An antenna tilts through 90°, and one piece on its shaft must end that travel: first by a limit switch, then by a buffer.

Datum is the shaft's flange face, on the axis. At elevation 0, angles count from the flange's dowel, which points level, away from the antenna; 90° is up. Raising the antenna turns the piece from there to -90°.

The flange is 48 mm across, with a 24 mm shoulder in front, four 4.5 mm holes at radius 18 mm, at 45°, and a 4 mm dowel hole at 0°. Screws come through it from behind.

Two fixed buffers, 12 mm across, stand at radius 38 mm, at 23.2° and 156.8°, from 2 to 13 mm out. They must be met 5° beyond each end, at up to 18 N m. A fixed wall begins at 13 mm.

Two switch rollers, 4.8 mm across, rest 28.4 mm from the axis at 214.8° and 325.2°, from 4.2 to 7.4 mm in front of the flange face. Each must be pushed out to 31.9 mm at 2° beyond its end.

The buffers lie above the axis and the switches below it, so a finger and a lobe on opposite sides can each sweep their own half and never meet the other's targets. One flat profile holds both, milled from 6061-T6 plate and anodised.

The finger is 10 mm wide, reaches 44 mm from the axis and stands at 135°, midway between the buffers' directions at half travel. The contact lies 36.4 mm out, so 18 N m makes 495 N. At the finger's root that gives 495 × 12.9 / (11 × 10² / 6) = 35 MPa.

The lobe has a 7 mm radius round a centre 24 mm from the axis. Its 31 mm reach pushes the roller out, while the round body, 24 mm in radius, passes the resting rollers with 2 mm to spare.

A thickness of 11 mm leaves 2 mm to the wall and overlaps the buffers by 9 mm. A 24 mm bore centres it, four M4 threads hold it, and a dowel fixes the angle.

The model, in FreeCAD:

```python
"""Stop cam."""

import FreeCAD as App
import Part
from FreeCAD import Vector
from math import cos, radians, sin, sqrt

LEAD = 0.3  # lead-in of milled bores
DOWEL = 4
SHOULDER_D = 24
TRUNNION_FLANGE_D = 48
TRUNNION_SCREW_R = 18
ELEVATION = 90
CAM_T, FINGER_W, FINGER_R, CAM_LOBE_R, CAM_LOBE_AT = 11, 10, 44, 7, 24
ROOT_R, TIP_R = 3.5, 2


def polar(r, angle):
    return Vector(r * cos(radians(angle)), r * sin(radians(angle)), 0)


def circle_of(count, r, start=0):
    return [polar(r, start + 360 * k / count) for k in range(count)]


def drill(shape, places, d, depth):
    for place in places:
        shape = shape.cut(Part.makeCylinder(d / 2, depth, place))
    return shape


def bore(shape, places, d, depth):
    """A seat with a lead-in."""
    shape = drill(shape, places, d, depth)
    for place in places:
        shape = shape.cut(Part.makeCone(d / 2 + LEAD, d / 2 - LEAD, 2 * LEAD, place))
    return shape


def toward(start, end, distance):
    way = end - start
    return start + way * (distance / way.Length)


def fillet_arc(start, centre, end, r):
    """The shorter arc from start to end."""
    middle = toward(centre, (start + end) * 0.5, r)
    return Part.Arc(start, middle, end).toShape()


TRUNNION_SCREWS, TRUNNION_DOWEL = circle_of(4, TRUNNION_SCREW_R, start=45), Vector(TRUNNION_SCREW_R, 0, 0)


def cam_outline():
    """The outline with its finger along +x and its lobe on -x."""
    origin = Vector(0, 0, 0)
    flange_r = TRUNNION_FLANGE_D / 2
    half_w = FINGER_W / 2
    reach = flange_r + ROOT_R

    # Rounded tip of the finger
    tip_centre = Vector(FINGER_R - TIP_R, half_w - TIP_R, 0)
    tip_end = Vector(FINGER_R, half_w - TIP_R, 0)
    tip_side = Vector(FINGER_R - TIP_R, half_w, 0)

    # Fillet between finger and flange
    root_y = half_w + ROOT_R
    root_centre = Vector(sqrt(reach**2 - root_y**2), root_y, 0)
    root_side = Vector(root_centre.x, half_w, 0)
    root_flange = toward(origin, root_centre, flange_r)

    # Fillet between flange and lobe
    lobe = Vector(-CAM_LOBE_AT, 0, 0)
    x = (reach**2 + CAM_LOBE_AT**2 - (CAM_LOBE_R + ROOT_R) ** 2) / (2 * CAM_LOBE_AT)
    lobe_centre = Vector(-x, sqrt(reach**2 - x**2), 0)
    lobe_flange = toward(origin, lobe_centre, flange_r)
    lobe_side = toward(lobe, lobe_centre, CAM_LOBE_R)

    half = [
        fillet_arc(tip_end, tip_centre, tip_side, TIP_R),
        Part.LineSegment(tip_side, root_side).toShape(),
        fillet_arc(root_side, root_centre, root_flange, ROOT_R),
        Part.Arc(root_flange, Vector(0, flange_r, 0), lobe_flange).toShape(),
        fillet_arc(lobe_flange, lobe_centre, lobe_side, ROOT_R),
    ]
    other_half = [edge.mirror(origin, Vector(0, 1, 0)) for edge in reversed(half)]
    lobe_arc = Part.Arc(
        lobe_side,
        Vector(-CAM_LOBE_AT - CAM_LOBE_R, 0, 0),
        Vector(lobe_side.x, -lobe_side.y, 0),
    ).toShape()
    tip = Part.LineSegment(Vector(FINGER_R, -tip_end.y, 0), tip_end).toShape()
    return Part.Face(Part.Wire(half + [lobe_arc] + other_half + [tip]))


def make_stop_cam():
    """Its finger meets the buffers, and its lobe the limit switches."""
    outline = cam_outline()
    outline.rotate(Vector(0, 0, 0), Vector(0, 0, 1), 90 + ELEVATION / 2)
    cam = outline.extrude(Vector(0, 0, CAM_T))
    cam = bore(cam, [Vector(0, 0, 0)], SHOULDER_D, CAM_T)
    cam = drill(cam, TRUNNION_SCREWS, 4, CAM_T)
    cam = drill(cam, [TRUNNION_DOWEL], DOWEL, CAM_T)
    return cam


result = make_stop_cam()
Part.show(result)
```
